We need the bobbin that carries a transformer's coil and stands it on its board. Heights count from the coil's axis, pins up.

- Ferrite: a 12.5 mm round leg through the middle; 28.4 mm free along the axis, 29.3 across. It is 12.5 thick and 39.9 long with its tape.
- Coil: needs 25 mm between flanges, radius 12.55, rising to 14.8 toward the pins.
- Pins: 1.0 mm, 11 long, knurled to 1.08. Two rows 30.4 apart, eight places each at 5 mm pitch.
- Leads: up to 2.0 mm thick, leaving between the places at height 12.6. Soldered joints reach 2.8 above the pin seats and 1.43 from a pin's centre.
- Board: 1.6 thick; pins come 1.5 or more through.

Room is 48 x 48, 38 high above the board. Each pin may be pulled with 15 N. The leads are dip soldered; service reaches 130 °C. 200,000 a year.

Pins must stay put in the solder pot, so I mould it in bakelite, which does not melt. That asks for walls near 1.2 mm: a 15.7 tube over a 13.0 bore, and flanges 1.4 thick at the axis. The flanges' outer faces are 28.2 apart, which leaves 25.4 for the coil.

The mould opens along the pins, so rails, slots and pin holes all face that way, with 1° draft on rails and slots. End slides form the bore.

Pin holes are 0.99 wide and 3 deep. Between them run 2.2 mm slots, 4.6 deep, all but the middle one leaning 16° toward the coil at the mouth. This leaves only about 0.7 mm beside some holes, so pressing in needs a trial.

Four feet stand 3.9 above the pin seats: 1.1 clear of the joints, with 2.5 of pin through the board. They start 19.05 from the middle, just outside the end joints. Four small seats stop 0.1 short of the ferrite, for varnish. Each rail also has a stepped ledge and eight domed pegs.

CAD program (CadQuery, mm):

```python
"""Bobbin."""

from math import radians, tan
import cadquery as cq

CORE_T = 12.5
BORE, FLANGE_D, BOBBIN_L = 13, 29, 28.2  # for the core's least window, 29.3 x 28.4
TUBE_D, WIND_W = 15.7, 25.4
DRAFT, THIN_DRAFT = 1, 0.5  # rails; flanges and bore
RAIL_L, RAIL_Y, RAIL_Z = 41.8, 18.7, 6.9
SEAT_X, SEAT_W, SEAT_L, VARNISH_T = 10, 5, 4, 0.1
SLOT_Z, BLOCK_Z, FOOT_Z = 10.9, 15.5, 19.4
FEET_APART, FOOT_R = 38.1, 0.3
SLOT_W, MOUTH_W, SLOT_KNEE_Y, SLOT_LEAN = 2.2, 2.5, 15.6, 16  # the slots' mouths lean toward the coil
LEDGE_Y, LEDGE_T, LEDGE_R = 20.2, 1.4, 1
STEP_Y, STEP_T = 19, 2.5
PEG_D, PEG_TIP_Y, PEG_Z, PEG_ROOT_R = 2, 20.5, 11.9, 0.3
PIP_D, PIP_X = 1.4, -19.7  # index mark
DIMPLE_D, DIMPLE_Y, DIMPLE_DEPTH, DIMPLES = 1.4, 17.3, 0.2, (1, 3, 6, 8)
PLACES, PITCH, ROW_Y = 8, 5, 15.2
NEAR = -1
PIN_HOLE_D, PIN_DEPTH = 0.99, 3  # pressed in to the hole's floor
THIN_SLOPE = tan(radians(THIN_DRAFT))
FLANGE_Y = WIND_W / 2


def place_x(place):
    return (place - (PLACES + 1) / 2) * PITCH


def slot_x(slot, y):
    """Centre line of a wire slot; slot 1.5 lies between places 1 and 2."""
    x = place_x(slot)
    return x - ((x > 0) - (x < 0)) * max(SLOT_KNEE_Y - y, 0) * tan(radians(SLOT_LEAN))


def flange_y(z):
    """The flange's drafted inner face."""
    return FLANGE_Y + abs(z) * THIN_SLOPE


# Flange
bobbin = (
    cq.Workplane("YZ")
    .polyline([(flange_y(z), z) for z in (RAIL_Z, 0, -FLANGE_D)]
              + [(BOBBIN_L / 2, -FLANGE_D), (BOBBIN_L / 2, RAIL_Z)])
    .close()
    .extrude(FLANGE_D, both=True)
    .intersect(cq.Workplane("XZ").circle(FLANGE_D / 2).extrude(BOBBIN_L / 2, both=True))
)

# Rail, with a foot at each end that stands on the board
rail = (
    cq.Workplane("XY", origin=(0, (RAIL_Y + flange_y(RAIL_Z)) / 2, RAIL_Z))
    .rect(RAIL_L, RAIL_Y - flange_y(RAIL_Z))
    .extrude(FOOT_Z - RAIL_Z, taper=DRAFT)
)
between_feet = (
    cq.Workplane("YX", origin=(0, 0, FOOT_Z))
    .rect(2 * LEDGE_Y, FEET_APART)
    .extrude(FOOT_Z - BLOCK_Z, taper=DRAFT)
)
bobbin = bobbin.union(rail).cut(between_feet)
bobbin = bobbin.edges("|Y").edges(">Z").fillet(FOOT_R)

# Seats of the core's back
bobbin = bobbin.union(
    cq.Workplane("XY", origin=(0, (BOBBIN_L + SEAT_L) / 2, RAIL_Z))
    .pushPoints([(SEAT_X, 0), (-SEAT_X, 0)])
    .rect(SEAT_W, SEAT_L)
    .extrude(-(RAIL_Z - CORE_T / 2 - VARNISH_T))
)

# Wire slots
slot_depth = BLOCK_Z - SLOT_Z
for place in range(1, PLACES):
    way = [(slot_x(place + 0.5, y), y, w) for y, w in ((FLANGE_Y, MOUTH_W), (SLOT_KNEE_Y, SLOT_W), (LEDGE_Y, SLOT_W))]
    outline = cq.Wire.makePolygon(
        [cq.Vector(x + w / 2, y, BLOCK_Z) for x, y, w in way]
        + [cq.Vector(x - w / 2, y, BLOCK_Z) for x, y, w in way[::-1]],
        close=True,
    )
    floor = outline.offset2D(-slot_depth * tan(radians(DRAFT)), "intersection")[0]
    floor = floor.translate(cq.Vector(0, 0, -slot_depth))
    bobbin = bobbin.cut(cq.Workplane(obj=cq.Solid.makeLoft([outline, floor], True)))

# Stepped ledge over the core's back
for y, thickness in (LEDGE_Y, LEDGE_T), (STEP_Y, STEP_T):
    bobbin = bobbin.union(
        cq.Workplane("XY", origin=(0, (y + ROW_Y) / 2, RAIL_Z))
        .rect(RAIL_L - 2 * LEDGE_R, y - ROW_Y - 2 * LEDGE_R)
        .offset2D(LEDGE_R)
        .extrude(thickness, taper=DRAFT)
    )

# Domed pegs
pegs = (
    cq.Workplane("XZ", origin=(0, PEG_TIP_Y, PEG_Z))
    .rarray(PITCH, 1, PLACES, 1)
    .circle(PEG_D / 2)
    .extrude(PEG_TIP_Y - DIMPLE_Y)
    .edges(">Y")
    .fillet(0.45 * PEG_D)
)
bobbin = bobbin.union(pegs)
bobbin = (
    bobbin.edges()
    .filter(lambda e: e.IsClosed() and abs(e.Center().y - RAIL_Y) < PEG_ROOT_R)
    .fillet(PEG_ROOT_R)
)

# Ejector dimples
bobbin = bobbin.cut(
    cq.Workplane("XY", origin=(0, 0, BLOCK_Z))
    .pushPoints([(place_x(place), DIMPLE_Y) for place in DIMPLES])
    .circle(DIMPLE_D / 2)
    .extrude(-DIMPLE_DEPTH)
)

bobbin = bobbin.mirror("XZ", union=True)  # both rails alike: the far one's pegs and ledge
bobbin = bobbin.union(
    cq.Workplane("XY", origin=(PIP_X, NEAR * (RAIL_Y - PIP_D / 4), PEG_Z)).sphere(PIP_D / 2)
)

# Pin holes; those of the unused places stay open
bobbin = bobbin.cut(
    cq.Workplane("XY", origin=(0, 0, BLOCK_Z))
    .rarray(PITCH, 2 * ROW_Y, PLACES, 2)
    .circle(PIN_HOLE_D / 2)
    .extrude(-PIN_DEPTH)
)

# Tube
bore_end_r = BORE / 2 + RAIL_Y * THIN_SLOPE
bore = (
    cq.Workplane("XY")
    .polyline([(0, -RAIL_Y), (bore_end_r, -RAIL_Y), (BORE / 2, 0), (bore_end_r, RAIL_Y), (0, RAIL_Y)])
    .close()
    .revolve(360, (0, 0, 0), (0, 1, 0))
)
bobbin = bobbin.union(cq.Workplane("XZ").circle(TUBE_D / 2).extrude(BOBBIN_L / 2, both=True)).cut(bore)

result = bobbin
```
